- The outside of a twist-lock mains plug: what the hand turns, what covers the live core, and what eases the cable's bend.
- Datum is the outlet's face, on which the front stops. Three brass blades, 1.52 thick on a 12.7 radius, pass through that front. Their curves start at 35 (earth), 131 and 251 degrees; their roots are 7.6, 10 and 10 wide. At its far end the earth's root also turns inward by 85 degrees, round an inner radius of 1.22, into a flange with a straight leg of 2.
- Inside is a hard PVC core with a glass-filled PBT disc at its front: disc 34 across from 2 back, fins of radius 17 as far as 40 and 15.5 at 45, ending at 48 on the jacket.
- The cable's jacket is PVC, 11 across, and leaves straight back.
- Room: 46 diameter, 85 long.
- The plug turns about 15 degrees by hand; the cable may be pulled with 133 N and bent any way.
- Dry server rooms up to 40 °C; 50,000 a year.

A soft PVC, 88 Shore A and V-0, gives grip, bends with the cable and fuses to both the core and the jacket. The disc it only wraps, as PVC doesn't fuse to PBT. It is overmoulded in two halves parted through the axis, with a bar that forms the face and shuts round the blades.

For turning lever I take 41.6 of the 46 mm. Two bands carry 108 V grooves each, only 0.2 deep so that they strip from the halves. Between them the body dips to 39 across, which still leaves at least 2.5 over the core.

Behind a domed shoulder, a boot tapers to a collar that ends at 74.5. Three slots above the parting and three below, 2 wide, stop 0.9 short of the jacket, so the boot bends across the parting and the jacket stays covered. Alone they would leave it too stiff sideways for a cable that is bent any way: at such a slot, over half of the boot's stiffness is gone across the parting, but only about a tenth along it. So two more on the left and two on the right, at 57.5 and 63.5, 2 wide and as far from the jacket, take over half of it sideways too. They lie 1 clear of the others, and run straight through in the halves' draw, so they need no slides. The body fuses to the jacket from 48 back: 26.5 x π x 11 = 916 mm², or 0.15 MPa at 133 N. A groove 0.5 deep surrounds each blade's root.

The part in CadQuery (millimetres):

```python
"""Plug body."""

from math import cos, degrees, radians, sin, tan
import cadquery as cq

EDGE = 0.4
PLAY = 0.1
CORD_D = 11
STRANDS_D = 2.44
BLADE_R, BLADE_T, BLADE_BEND_R = 12.7, 1.52, STRANDS_D / 2
BLADE_ANGLES = (35, 131, 251)  # where the curves of earth, X and Y begin
HEAD_W = 9.4
EARTH_W = 7
FLANGE_ANGLE = 85
FLANGE_LEG = 2
ROOT_LAND, MOAT_W, MOAT_DEEP = 0.6, 0.8, 0.5  # the roots are flush with the face, each in a shallow groove
LAND = 1.6  # the die needs a narrow flat on each side of the earth's curve
EARTH_CURVE = EARTH_W - 2 * LAND
BAND_R, WAIST_R, BARREL_R = 20.8, 19.5, 20.6
BANDS, RING = ((0, 8), (19.5, 28)), 1.5
RIBS, RIB_W, RIB_DEEP = 108, 0.7, 0.2
DOME_AT, BOOT_AT, BOOT_R, BOOT_END_R = 39, 52, 9.5, 8.4
COLLAR_AT, COLLAR_R, PLUG_LONG = 69.5, 10.7, 74.5
BOOT_SLOTS, BOOT_SLOT_W, BOOT_SLOT_Z = (54.5, 60.5, 66.5), 2, 6.4
SIDE_SLOTS = (57.5, 63.5)  # left and right, between the others and as deep
CARRIER_D, CARRIER_AT, CARRIER_BACK = 34, 2, 5
PLUG_FAN = (17.7, 19.5, 32, 33)  # insulation begins, first bend, second bend, jacket begins
BELL = [(CARRIER_D / 2, CARRIER_BACK), (CARRIER_D / 2, 8), (15, 8.5), (14.8, 15), (14.2, 19.5), (7.8, 31), (7.8, 47), (CORD_D / 2, 48)]  # radius, y
BELL_FINS = [(17, 20), (17, 26.5), (17, 33), (17, 39.5), (15.5, 45)]  # radius, y
FIN_TIP, FIN_DRAFT = 1.2, 3.5


def across(y):
    """The plane across an end at y, seen from its face."""
    return cq.Workplane("XZ", origin=(0, y, 0))


def turned(outline, fins=()):
    """A solid about an end's axis, with tapered fins round it."""
    profiles = [[(0, outline[0][1]), *outline, (0, outline[-1][1])]]
    for r, y in fins:
        root = FIN_TIP / 2 + r * tan(radians(FIN_DRAFT))
        profiles.append([(0, y - root), (r, y - FIN_TIP / 2), (r, y + FIN_TIP / 2), (0, y + root)])
    solids = [cq.Workplane("XY").polyline(p).close().revolve(360, (0, 0, 0), (0, 1, 0)) for p in profiles]
    body = solids[0]
    for fin in solids[1:]:
        body = body.union(fin)
    return body


def stub(start, end):
    """The room that the jacket takes in a moulding and its mould."""
    return across(start).circle(CORD_D / 2).extrude(start - end - 2 * CORD_D)


def polar(angle, r, along=0, centre=(0, 0)):
    """A point at an angle and radius, moved along the tangent there."""
    a = radians(angle)
    return (centre[0] + r * cos(a) - along * sin(a), centre[1] + r * sin(a) + along * cos(a))


def blade_section(y, curve, land, flat=0, flange=0):
    """A blade's curve, with a flat land on its trailing side, and a flat and the earth's flange on the other."""
    inner, outer = BLADE_R - BLADE_T / 2, BLADE_R + BLADE_T / 2
    end = 90 + degrees(curve / BLADE_R)
    middle = (90 + end) / 2
    section = (
        across(y)
        .moveTo(*polar(90, inner, -land))
        .lineTo(*polar(90, outer, -land))
        .lineTo(*polar(90, outer))
        .threePointArc(polar(middle, outer), polar(end, outer))
    )
    if flange:
        bend_in, bend_out = BLADE_BEND_R, BLADE_BEND_R + BLADE_T
        centre = polar(end, inner - bend_in, flat)
        half, last = end + FLANGE_ANGLE / 2, end + FLANGE_ANGLE
        section = (
            section
            .lineTo(*polar(end, outer, flat))
            .threePointArc(polar(half, bend_out, 0, centre), polar(last, bend_out, 0, centre))
            .lineTo(*polar(last, bend_out, flange, centre))
            .lineTo(*polar(last, bend_in, flange, centre))
            .lineTo(*polar(last, bend_in, 0, centre))
            .threePointArc(polar(half, bend_in, 0, centre), polar(end, inner, flat))
        )
    return (
        section
        .lineTo(*polar(end, inner))
        .threePointArc(polar(middle, inner), polar(90, inner))
        .close()
    )


def head_section(y, earth, land):
    if earth:
        return blade_section(y, EARTH_CURVE, LAND + land, LAND, FLANGE_LEG)
    return blade_section(y, HEAD_W, land)


def blade_roots(start, end, wider=0):
    roots = []
    for k, angle in enumerate(BLADE_ANGLES):
        root = head_section(start, k == 0, ROOT_LAND)
        if wider:
            root = root.offset2D(wider)
        roots.append(root.extrude(start - end).rotate((0, 0, 0), (0, 1, 0), 90 - angle))
    return roots


def carrier_disc():
    return turned([(CARRIER_D / 2 - PLAY, CARRIER_AT), (CARRIER_D / 2, CARRIER_BACK)])


def plug_outside():
    (_, front_end), (rear_start, rear_end) = BANDS
    ring_end = rear_end + RING
    body = (
        cq.Workplane("XY")
        .moveTo(0, PLUG_LONG)
        .lineTo(0, 0)
        .lineTo(BAND_R - EDGE, 0)
        .lineTo(BAND_R, EDGE)
        .lineTo(BAND_R, front_end)
        .lineTo(BAND_R - 2 * EDGE, front_end + EDGE)
        .threePointArc((WAIST_R, (front_end + rear_start) / 2), (BAND_R - 2 * EDGE, rear_start - EDGE))
        .lineTo(BAND_R, rear_start)
        .lineTo(BAND_R, ring_end)
        .lineTo(BARREL_R - EDGE, ring_end + EDGE / 2)
        .lineTo(BARREL_R, ring_end + EDGE)
        .lineTo(BARREL_R, DOME_AT)
        .tangentArcPoint((BOOT_R, BOOT_AT), relative=False)
        .lineTo(BOOT_END_R, COLLAR_AT)
        .threePointArc((COLLAR_R, (COLLAR_AT + PLUG_LONG) / 2), (BOOT_END_R, PLUG_LONG - EDGE))
        .lineTo(CORD_D / 2, PLUG_LONG)
        .close()
        .revolve(360, (0, 0, 0), (0, 1, 0))
    )
    for start, end in BANDS:  # fine ribs for the turning hand
        groove = (
            cq.Workplane("XY")
            .polyline([(-RIB_DEEP, 0), (RIB_DEEP, -RIB_W), (RIB_DEEP, RIB_W)])
            .close()
            .extrude(start - end)
            .val()
        )
        grooves = (
            across(start)
            .polarArray(BAND_R, 180 / RIBS, 360, RIBS)
            .eachpoint(lambda loc: groove.moved(loc), useLocalCoordinates=True)
        )
        body = body.cut(grooves)
    for side in (1, -1):  # slots that let the boot bend
        slots = (
            cq.Workplane("XY", origin=(0, 0, side * BOOT_SLOT_Z))
            .pushPoints([(0, y) for y in BOOT_SLOTS])
            .rect(2 * BOOT_R, BOOT_SLOT_W)
            .extrude(side * (COLLAR_R - BOOT_SLOT_Z))
        )
        body = body.cut(slots)
        side_slots = (
            cq.Workplane("YZ", origin=(side * BOOT_SLOT_Z, 0, 0))
            .pushPoints([(y, 0) for y in SIDE_SLOTS])
            .rect(BOOT_SLOT_W, 2 * BOOT_R)
            .extrude(side * (COLLAR_R - BOOT_SLOT_Z))
        )
        body = body.cut(side_slots)
    for moat in blade_roots(0, MOAT_DEEP, MOAT_W):
        body = body.cut(moat)
    return body


def plug_insert():
    return [turned(BELL, BELL_FINS), carrier_disc(), *blade_roots(0, CARRIER_AT), stub(PLUG_FAN[-1], PLUG_LONG)]


result = plug_outside()
for room in plug_insert():
    result = result.cut(room)
```
